- Job: the outer body of a car's oil-filled strut damper. It holds the oil and gas and carries the wheel's bending load.
- Heights are from its foot, which is closed by a welded cap.
- Inside: a cylinder 39 mm across, up to 358 mm. Above it a rod guide, 47.06 mm across, is a press fit from 358 to 376 mm, and a seal on a steel ring reaches 383 mm. This whole stack must be clamped down for good.
- A 25 mm rod passes through the top. Over its 150 mm stroke it displaces 74 cm³ into the room round the cylinder, which also holds gas at 5 bar.
- Outside, formed for 52 mm: a welded clevis (13 to 110 mm), brackets (172 to 256 mm) and spring seat (284 to 301 mm). A plastic cap, which the bump stop strikes, is pressed over the rim and grips a knurl just under it.
- Load: 0.92 kN m of bending at the clevis's upper edge in hard braking.
- Road salt, -40 to 80 °C; 100,000 a year.

The tube must be weldable, oil-tight and stiff in bending, so I cut it from drawn S355 tube, 52 x 3 mm. Its section modulus is 5,350 mm³, and 0.92 kN m gives 172 MPa, about half the yield.

The 46 mm bore leaves 467 mm² round the cylinder. Over some 342 mm that is 160 cm³, twice what the rod displaces.

Only the mouth is machined. It is bored to 47 mm from 356 mm up, which gives the guide 0.06 mm of interference, and a short cone leads back to the raw bore. This leaves a 2.5 mm wall, thin enough to roll.

After filling, the rim is rolled inwards over the seal's steel ring to a 39 mm opening. That one operation clamps seal, guide and cylinder against the base, with no thread or circlip. The opening stays well clear of the rod and the seal's lips. The outside is powder coated after welding.

The plastic cap grips a knurl. On a smooth tube the cap's 51.92 mm bore has only 0.08 mm of interference, and at 80 °C the plastic's growth takes most of that away. So a knurl raised to 52.3 mm is rolled on from 377 to 381 mm, before the mouth is bored. It gives 0.38 mm, of which about 0.3 mm is left at 80 °C. It ends 1 mm below the rim's bend, to keep its grooves out of the rolling, and its upper end slopes to lead the cap on. The spring seat, formed for 52 mm, has to be slid on from the foot.

The model, in OpenSCAD:

```openscad
// Outer tube. Its rim is rolled onto the seal's steel ring, and clamps guide, cylinder and base valve on the base cap.

$fn = 96;

TUBE_D = 52;
TUBE_WALL = 3;
RIM_R = 19.5;
RIM_BEND = 1;
GUIDE_D = 47;
TUBE_BORE = TUBE_D - 2 * TUBE_WALL;
RIM_T = (TUBE_D - GUIDE_D) / 2;
CYLINDER_S = 10;
CYLINDER_L = 348;
GUIDE_SPIGOT = 6;
GUIDE_H = 24;
ROD_SEAL_H = 7;
GUIDE_S = CYLINDER_S + CYLINDER_L - GUIDE_SPIGOT;
RIM_S = GUIDE_S + GUIDE_H + ROD_SEAL_H;
KNURL_D = 52.3;
KNURL_S = [RIM_S - 6, RIM_S - 2];  // rolled on for the plastic cap; drawn as a plain band over its crests

// From the bored seat of the guide, down the bore and over the foot.
function tube_wall() =
    let (seat = GUIDE_S + GUIDE_SPIGOT - 2)
    [[GUIDE_D / 2, seat], [TUBE_BORE / 2, seat - 1], [TUBE_BORE / 2, 0], [TUBE_D / 2, 0]];

// Points of an arc about a centre, from angle a to angle b.
function arc(centre, radius, a, b, steps = $fn / 4) =
    [for (i = [0:steps])
        let (t = a + (b - a) * i / steps)
        centre + radius * [cos(t), sin(t)]];

r = GUIDE_D / 2 - RIM_BEND;
z = RIM_S - RIM_BEND;
top = RIM_S + RIM_T;

rotate_extrude()
    polygon(concat(
        tube_wall(),
        [
            [TUBE_D / 2, KNURL_S[0]],
            [KNURL_D / 2, KNURL_S[0]],
            [KNURL_D / 2, KNURL_S[1] - 0.5],  // the slope above leads the cap on
            [TUBE_D / 2, KNURL_S[1]]
        ],
        arc([r, z], RIM_BEND + RIM_T, 0, 90),
        [[RIM_R, top], [RIM_R, RIM_S]],
        arc([r, z], RIM_BEND, 90, 0)
    ));
```
